An upright support inside the steel hull of a tracked load carrier holds the inner bearing of one track's drive shaft; 200 are needed a year. Measured from the shaft's axis, the floor is 103.5 mm below, the underside of the front sill 158.5 mm above, and the inner face of the sloping front plate 31 mm ahead at the floor and 183 mm ahead at the sill; a self-aligning flange bearing for the 30 mm shaft goes on the inboard face with four M10 bolts on an 83 mm square, a motor bracket lies on the outboard face with an M12 bolt 44 mm behind and 75 mm above that must shift 12 mm fore and aft, and a 115 mm round gearbox sits 143 mm behind. The chain pulls with up to 2.8 kN, and a tow eye outside the front plate, in the same plane as this support, with 3 kN.

Both pulls run fore and aft, in or close to the support's own plane, so a flat plate carries them with little sideways bending. I laser cut it from 5 mm S355 and weld it to floor, front plate and sill.

The rear edge stays 65 mm behind the axis, about 21 mm clear of the gearbox at mid-setting. Above the bearing a rib goes on, 35 mm wide measured fore and aft. It follows the front plate up to the sill, so the tow eye's pull reaches the hull's top as well as its floor. The inner corners at the roots of this rib and of the bracket bolt's ear have 20 mm radii.

The shaft hole is 38 mm, which leaves 4 mm round the shaft. The four holes for the M10 bolts are 11 mm. The bracket's bolt gets a slot 13 mm wide with 12 mm between its end centres, in a small ear at the upper rear corner.

CAD program (CadQuery, mm):

```python
"""Bulkhead."""

import math
import cadquery as cq

CLEAR = {3: 3.4, 4: 4.5, 5: 5.5, 6: 6.6, 8: 9, 10: 11, 12: 13}  # clearance holes


def tan(a):
    return math.tan(math.radians(a))


SHEET = 1.5
PLATE = 5
HULL_BOTTOM = 165
HULL_TOP = 430
RAKE = 30
HULL_L = 1400
FLOOR_Z = HULL_BOTTOM + SHEET
UNDER_Z = HULL_TOP - SHEET
DRIVE_Y = 1215
AXLE_Z = 270
UCF_BOLTS = 83
BULKHEAD_HALF = 65
SHAFT_HOLE = 38
BULKHEAD_RIB = 35
BULKHEAD_KNEE_R = 20
LUG_Y, LUG_Z, LUG_HALF, CHAIN_SET = 1171, 345, 17, 12  # the bolt that ties the bracket to the bulkhead; the slots' travel


def rake_y(z):
    """How far in from the hull's end the sloping plate's inner face lies, at a height above the ground; front and rear are alike."""
    return SHEET + (HULL_TOP - z) * tan(RAKE)


low, high, (y, z) = FLOOR_Z - AXLE_Z, UNDER_Z - AXLE_Z, (LUG_Y - DRIVE_Y, LUG_Z - AXLE_Z)
foot, knee, head = (HULL_L - DRIVE_Y - rake_y(AXLE_Z + at) for at in (low, BULKHEAD_HALF, high))
bulkhead = (
    cq.Workplane("YZ")
    .polyline([(-BULKHEAD_HALF, low), (foot, low), (head, high), (head - BULKHEAD_RIB, high), (knee - BULKHEAD_RIB, BULKHEAD_HALF), (0, BULKHEAD_HALF),
               (y + LUG_HALF, z + LUG_HALF), (-BULKHEAD_HALF, z + LUG_HALF)])
    .close()
    .extrude(PLATE / 2, both=True)
    .edges("|X")
    .filter(lambda e: abs(e.Center().z - BULKHEAD_HALF) < 0.01)
    .fillet(BULKHEAD_KNEE_R)
)
bulkhead = (
    bulkhead
    .cut(cq.Workplane("YZ").circle(SHAFT_HOLE / 2).extrude(PLATE, both=True))
    .cut(cq.Workplane("YZ").rarray(UCF_BOLTS, UCF_BOLTS, 2, 2).circle(CLEAR[10] / 2).extrude(PLATE, both=True))
    .cut(cq.Workplane("YZ").center(y, z).slot2D(CHAIN_SET + CLEAR[12], CLEAR[12]).extrude(PLATE, both=True))
)

result = bulkhead
```
